- Top lid of a robot vacuum's dust chamber. The owner opens it by thumb with the container in hand, past 120 degrees.
- Datum: robot's centre at floor level; x left, y rearward, z up.
- Chamber mouth: x ±64.2, y 43.8 to 102, rim at z 58.5. A fixed tank cover adjoins at y 102, and at x −64.2 behind y 78.
- Hinge pins, 2 mm, along x at y 39.3, z 58.5; the container's lugs stand at x ±27 to 30 and ±46 to 49.
- On the left wall a tooth, y 82 to 90, sticks out to x 66.95; its underside is at z 47.5.
- A rubber seal needs a ring to sit on, 3.7 mm deep and 2.6 inside the chamber's walls.
- Suction: up to 4,000 Pa. Contents should be visible.
- Fixed ribs above at z 60.9.
- 60,000 a year.

Polycarbonate shows the dust and bends at the catch without cracking, so lid, hinge and catch are one moulding.

Suction presses the lid shut with 0.004 × 128 × 58 = 30 N. The plate is 2.2 mm thick and ends at z 60.7, under the ribs. With a plate stiffness of 2,360 N mm, and held at all its edges, it would bow by 0.011 × 0.004 × 58⁴ / 2,360 = 0.2 mm, which a soft seal can follow.

The container's rim alone doesn't hold it so. The plate ends at y 101.8, inside the mouth, and no rim carries its rear edge, nor its right edge behind y 78. With the rear edge free over 128 mm, the bare plate sags there by about 0.0065 × 0.004 × 128⁴ / 2,360 = 3 mm, and the ring for the seal only about halves that. So the container's designer is asked for three ribs on the chamber's rear wall, at x −60, −20 and 20, which reach forward to y 97.5 under the ring and end at z 54.7, 0.1 mm below it. They are 1 mm thick at the top and stand on the chamber's floor, so that the mould's core draws off upward. Over the widest gap that they leave, 44 mm, even a bare strip of the plate bows by only 0.015 × 0.004 × 44⁴ / 2,360 = 0.1 mm. With the 0.1 mm down to the ribs, the rear edge sinks by 0.2 mm at most, and the seal can follow that too. The lid relies on these ribs: without them the sag stays, so the container must get them before the lid is made.

The catch is a tongue, 20 mm wide and 1.3 thick, with a window that drops over the tooth. It springs out by about 0.45 mm, 11 mm below the rim: 1.5 × 1.3 × 0.45 / 11² = 0.7 % strain. A lip at its end is for the thumb.

The hinge holes are 2.2 mm, so the lid turns freely on its pins. The heel of each hinge lug meets the container at 133 degrees and stops the lid. Two slides form the holes and the catch's window.

CAD program (CadQuery, mm):

```python
"""Dust lid."""

import cadquery as cq

DRAFT = 0.6
WALL = 1.8
BIN_Z, BIN_FRONT, BIN_HALF, BIN_WING = 58.5, 42, 66, 102
BIN_TOP = BIN_Z + 2.2
CHANNEL_Y = 78
HINGE_Y = 39.3
HINGE_X = (30, 46)
HINGE_R = 2.2
CATCH_X, CATCH_Y, CATCH_Z = 66.4, (76, 96), (43.5, 47.5)  # its catch, and the heights of its end and of its bearing edge
SPIGOT_Z = 54.8  # the ring's lower edge; under suction it is to rest on the ribs asked of the container, 0.1 below
SPIGOT_INSET = 2.6


def drafted(x0, x1, y0, y1, z0, z1):
    """A block that has its full size at z0 and narrows toward z1."""
    return (
        cq.Workplane("XY", origin=((x0 + x1) / 2, (y0 + y1) / 2, z0))
        .workplane(invert=z1 < z0)
        .rect(x1 - x0, y1 - y0)
        .extrude(abs(z1 - z0), taper=DRAFT)
    )


def dust_mouth(inset, z0, z1):
    half = BIN_HALF - WALL - inset
    return drafted(-half, half, BIN_FRONT + WALL + inset, BIN_WING - inset, z0, z1)


z0, z1, x, end = BIN_Z, BIN_TOP, CATCH_X, CATCH_Z[0]

plate = (
    cq.Workplane("XY", origin=(0, 0, z0))
    .polyline([
        (-BIN_HALF, BIN_FRONT + 3),
        (1.5 - BIN_HALF, BIN_FRONT),
        (BIN_HALF - 1.5, BIN_FRONT),
        (BIN_HALF, BIN_FRONT + 3),
        (BIN_HALF, BIN_WING - 0.2),
        (WALL - BIN_HALF + 0.2, BIN_WING - 0.2),
        (WALL - BIN_HALF + 0.2, CHANNEL_Y - 0.2),
        (-BIN_HALF, CHANNEL_Y - 0.2),
    ])
    .close()
    .extrude(z1 - z0)
)

spigot = dust_mouth(SPIGOT_INSET, z0, SPIGOT_Z).cut(
    dust_mouth(SPIGOT_INSET + 1.45, SPIGOT_Z - 0.1, z0 + 0.1)
)

# its heel stops the open lid
heel = cq.Workplane("XY", origin=(HINGE_X[0], HINGE_Y - 4, z0)).box(
    HINGE_X[1] - HINGE_X[0], BIN_FRONT + 1 - (HINGE_Y - 4), z1 - z0, centered=False
)
knuckle = (
    cq.Workplane("YZ", origin=(HINGE_X[0], HINGE_Y, z0))
    .circle(HINGE_R - 0.1)
    .extrude(HINGE_X[1] - HINGE_X[0])
    .union(heel)
    .intersect(drafted(HINGE_X[0] + 0.2, HINGE_X[1] - 0.2, 30, 50, z1, 55))
)

# with a lip for the thumb
catch = (
    cq.Workplane("XZ", origin=(0, CATCH_Y[1], 0))
    .polyline([
        (x - 2, z0),
        (x, z0),
        (x + 0.15, end),
        (x + 4, end),
        (x + 4, end + 1.3),
        (x + 1.3, end + 1.8),
        (x + 1.3, z1),
        (x - 2, z1),
    ])
    .close()
    .extrude(CATCH_Y[1] - CATCH_Y[0])
)
catch_window = cq.Workplane("XY", origin=(x - 0.5, CATCH_Y[0] + 5.5, CATCH_Z[1])).box(
    10, CATCH_Y[1] - CATCH_Y[0] - 11, 4.2, centered=False
)

hinge_hole = cq.Workplane("YZ", origin=(0, HINGE_Y, z0)).circle(1.1).extrude(HINGE_X[1] + 3, both=True)

result = (
    plate.union(spigot)
    .union(knuckle)
    .union(knuckle.mirror("YZ"))
    .union(catch)
    .cut(catch_window)
    .cut(hinge_hole)
)
```
